The middle 750 mm of a drone's wing spar is an I-beam glued up by hand from flat strips. This part joins its upper and lower caps.
- Shear: up to 80 N near the middle, at 3 g.
- Caps: 3 mm thick, inner faces 34.9 mm apart. Each has five slots, 20.2 × 2.2 mm, centred 30, 202.5, 375, 547.5 and 720 mm from one end. Nothing may stand out of the caps, as the wing skin lies on them.
- Ribs: 5 mm thick, at the middle and 100 and 290 mm each side of it. At each place one rib comes from the front and one from the rear. Each has a tongue 8 mm high, one above the other about mid-height.
- Splice plates are glued over both faces for the last 60 mm at each end.
- Mass counts. 1,200 a year.

The caps take the bending, so this strip sees mostly shear, and 2 mm birch plywood fits the caps' slots. Five tabs on each edge stand out 2.5 mm and end 0.5 mm below the caps' outer faces, clear of the skin. They hold the beam straight while the glue dries.

At each rib there is one slot, 5.2 wide and 16.2 high. The front rib's tongue fills its upper half and the rear rib's its lower half, so both are placed by the same cut.

Between the ribs ten long holes, 22 mm high, take out weight. They leave 6.4 mm of web above and below, and 80 N over 2 × 12.9 mm² is about 3 MPa in shear. The 12 mm of web between two holes bears more: the holes are up to 61.7 mm apart and the caps' middles 37.9 mm, so it passes 80 × 61.7 / 37.9 = 130 N lengthwise, over 24 mm² about 5.4 MPa. Birch plywood breaks at about 9 MPa in such shear, so the web holds. The last 85 mm at each end has no holes, so that the splice plates are glued to a full face. A laser cuts the outline, slots and holes together.

The part in CadQuery (millimetres):

```python
"""Centre web."""

import cadquery as cq

BOARD = 5  # fuselage, ribs, fin and elevons
PLY = 2
THICK_PLY = 3
SLOT_PLAY = 0.2
PANEL = 500
RIB_YS = [0, 100, -100, 290, -290, PANEL, -PANEL, 700, -700]
RIB_TONGUE = 8  # nose rib and rear rib share a slot in the spar's web
SPAR_H = 40.9
WEB_H = SPAR_H - 2 * THICK_PLY
CENTRE_SPAR = 750
SPAR_TAB, SPAR_TABS, SPAR_TAB_END = 20, 5, 30


def tab_places(length):
    pitch = (length - 2 * SPAR_TAB_END) / (SPAR_TABS - 1)
    return [SPAR_TAB_END + k * pitch for k in range(SPAR_TABS)]


y0 = -CENTRE_SPAR / 2
y1 = CENTRE_SPAR / 2
solid_bays = 0

ribs = sorted(y - y0 for y in RIB_YS if y0 < y < y1)
ends = [0, *ribs, y1 - y0]
web = (
    cq.Workplane("XY")
    .box(y1 - y0, WEB_H, PLY, centered=(False, True, False))
    .pushPoints([(x, 0) for x in tab_places(y1 - y0)])
    .rect(SPAR_TAB, SPAR_H - 1)
    .extrude(PLY)
    .pushPoints([(x, 0) for x in ribs])
    .rect(BOARD + SLOT_PLAY, 2 * RIB_TONGUE + SLOT_PLAY)
    .cutBlind(PLY)
)
for start, end in [(a + BOARD / 2, b - BOARD / 2) for a, b in zip(ends, ends[1:]) if b - a > 90][solid_bays:]:
    count = round((end - start) / 60)
    pitch = (end - start) / count
    web = (
        web.pushPoints([(start + (k + 0.5) * pitch, 0) for k in range(count)])
        .slot2D(pitch - 12, 22)
        .cutBlind(PLY)
    )

result = web
```
